A water cannon pans 110° to each side round a fixed, keyed spigot. This hub sits on that spigot, fills the space between bearing and gear rim, ends the travel and triggers the limit switches.

Datum: spigot axis, z 0 on the bearing's inner ring, key at 0°.

- Spigot 60 mm; key 8 wide, its top at radius 32.5
- Gear rim rests on top at z 13
- Snap ring in the housing: 74.2 mm inside, z 0–1.5; above it the housing's bore is 78
- Stop screw: M8, radial, at z 7, its tip at radius 35, opposite the key when the cannon looks ahead
- Two reed switches on the housing at z 7, x −37, y ±17; each opens 5° before its 5 × 3 mm magnet lines up
- Hard stop just beyond 110°
- Loads: 51 N m into the stop; 5.5 kN axially through the hub

One turned ring does all three jobs. It is 304, which resists water and, being non-magnetic, does not draw off the magnets' field.

The lowest 3 mm are 68 mm across and pass inside the snap ring with 3.1 mm to spare. Above, the ring grows to 76 mm, 1 mm clear of the housing's bore all round. An 8 mm cutter then mills a track back down to 68 mm, leaving a lobe about 61° to each side of the key. The stop screw runs in the track 1 mm off its floor and overlaps the lobe by 3 mm. They meet at about 112°, with 51 N m / 36.5 mm = 1.4 kN.

The switches sit at 155° from the key. Taking off 110° of travel and 5° of early opening puts the magnets at 40° to either side, in blind holes in the lobe's rim.

The lobe also thickens the ring over the keyway, from 1.3 mm at the foot to 5.3 mm. At the foot's lower edge, though, the 1.2 mm chamfer alone would leave only 0.1 mm over the keyway, and the keyway's corners would break through. That sliver is filed away to 0.7 mm above the foot's lower edge once the keyway is cut, so that it cannot come off beside the bearing; at least 0.5 mm of wall remains.

CAD program (build123d, mm):

```python
"""Pan wheel. The wheel's hub and stop lobe; it lies under the rim, on the same key. Here z 0 is the middle of the rim's width, 20 above the brief's datum."""

import math
from typing import NamedTuple
from build123d import *

PAN_RANGE = 110
SWIVEL_BEARING = SEAT_D, HOUSING_BORE, BEARING_W = 60, 78, 10  # 71812, angular contact, back to back: each pair stands as wide as 49 against the recoil
SPACER_W = 7
BEARING_PAIR = 2 * BEARING_W + SPACER_W
PAN_SHOULDER = 23
FACE_W = 14
MAGNET_D = 5
MAGNET_H = 3
SWITCH_LEAD = 5  # a reed opens so many degrees short of its magnet and stays open to the hard stop; it is set by its thread
WHEEL_Z = 70
PAN_HUB = PAN_SHOULDER + BEARING_PAIR - WHEEL_Z
HUB_D, LOBE_D, LOBE_FOOT, LOBE_HALF = 68, 76, -17, 61
PAN_KEY = PAN_KEY_W, PAN_KEY_H, PAN_KEY_L = 8, 5, 25  # DIN 6885, low form; small for its seat, since the spigot's wall is thin
PAN_KEY_SUNK = 2.5
SWITCH_Z = -13
SWITCH_SPREAD = 17
SWITCH_TIP = 37
PAN_MAGNETS_AT = [side * round(math.degrees(math.atan2(SWITCH_SPREAD, -SWITCH_TIP)) - PAN_RANGE - SWITCH_LEAD) for side in (-1, 1)]
PITCHES = {3: 0.5, 4: 0.7, 5: 0.8, 6: 1, 8: 1.25, 10: 1.5}
Z = Vector(0, 0, 1)


def tan(degrees):
    return math.tan(math.radians(degrees))


def polar(radius, degrees, z=0):
    return Vector(radius * math.cos(math.radians(degrees)), radius * math.sin(math.radians(degrees)), z)


def facing(at, way):
    """The place of a screw or fitting whose own +Z looks along way."""
    return Plane(Vector(at), z_dir=Vector(way)).location


def chamfered(points):
    """A closed contour in which each (r, z, chamfer) has become the chamfer's two ends."""
    contour = []
    for before, point, after in zip(points[-1:] + points, points, points[1:] + points[:1]):
        ways = [(Vector(*other[:2]) - Vector(*point[:2])).normalized() * point[2] for other in (before, after)] if len(point) > 2 else [Vector()]
        contour += [(point[0] + way.X, point[1] + way.Y) for way in ways]
    return contour


def half_section(points, grooves=()):
    """The section of a round piece about Z, less its grooves (from, to, root diameter)."""
    with BuildSketch(Plane.XZ) as sketch:
        Polygon(*chamfered(points), align=None)
        for start, end, root in grooves:
            with Locations((root / 2, start)):
                Rectangle(5, end - start, align=Align.MIN, mode=Mode.SUBTRACT)
    return sketch.sketch


class Drilling(NamedTuple):
    """A hole from at, along a direction. With thread it is tapped that deep; sink is a countersink's diameter."""

    at: Vector
    along: Vector
    d: float
    depth: float
    thread: float = 0
    fine: float = 0
    sink: float = 0
    point: float = 140

    @property
    def pitch(self):
        return self.fine or PITCHES[self.d]

    @property
    def drill(self):
        return round(self.d - self.pitch + 0.01, 1) if self.thread else self.d


def drilled(holes):
    """What the drills, taps and countersinks take away."""
    cuts = []
    for hole in holes:
        r, core = hole.d / 2, hole.drill / 2
        mouth = [(hole.sink / 2, -0.5), (hole.sink / 2, 0), (r, hole.sink / 2 - r)] if hole.sink else [(r, -0.5)]
        thread = [(r, hole.thread), (core, hole.thread)] if 0 < hole.thread < hole.depth else []
        end = (core if thread else r, hole.depth)
        section = Wire.make_polygon([(u, 0, v) for u, v in [(0, -0.5), *mouth, *thread, end, (0, hole.depth + core / tan(hole.point / 2))]])
        cuts.append(Solid.revolve(Face(section), 360, Axis.Z).moved(facing(hole.at, hole.along)))
    return cuts


RIM_KEYWAY_TO = SEAT_D / 2 - PAN_KEY_SUNK + PAN_KEY_H + 0.2
PAN_WHEEL = [(SEAT_D / 2, PAN_HUB, 0.3), (HUB_D / 2, PAN_HUB, 1.2), (HUB_D / 2, LOBE_FOOT), (LOBE_D / 2, LOBE_FOOT), (LOBE_D / 2, -FACE_W / 2, 0.3), (SEAT_D / 2, -FACE_W / 2, 0.3)]
PAN_MAGNET_HOLES = [Drilling(polar(LOBE_D / 2, at, SWITCH_Z), polar(-1, at), MAGNET_D + 0.1, MAGNET_H + 0.1, point=180) for at in PAN_MAGNETS_AT]
LOBE_CUTTER_R = 4
FOOT_NOTCH = 0.7  # the foot is filed away so high over the keyway, where its chamfer would leave a sliver


def lobe_gap():
    """The arc of the pan wheel's hub in which the stop screw travels; the lobe that is left carries the magnets."""
    start = LOBE_HALF + math.degrees(LOBE_CUTTER_R / (HUB_D / 2 + LOBE_CUTTER_R))
    with BuildSketch(Plane.XY.offset(LOBE_FOOT)) as gap:
        SlotArc(Edge.make_circle(HUB_D / 2 + LOBE_CUTTER_R, start_angle=start, end_angle=360 - start), 2 * LOBE_CUTTER_R)
    return gap.sketch, start


with BuildPart() as wheel:
    revolve(half_section(PAN_WHEEL))
    extrude(lobe_gap()[0], -FACE_W / 2 - LOBE_FOOT, dir=Z, mode=Mode.SUBTRACT)
    Box(RIM_KEYWAY_TO, PAN_KEY_W, 60, align=(Align.MIN, Align.CENTER, Align.CENTER), mode=Mode.SUBTRACT)
    with Locations((0, 0, PAN_HUB)):
        Box(HUB_D / 2, PAN_KEY_W, 2 * FOOT_NOTCH, align=(Align.MIN, Align.CENTER, Align.CENTER), mode=Mode.SUBTRACT)
    add(drilled(PAN_MAGNET_HOLES), mode=Mode.SUBTRACT)

result = wheel.part
```
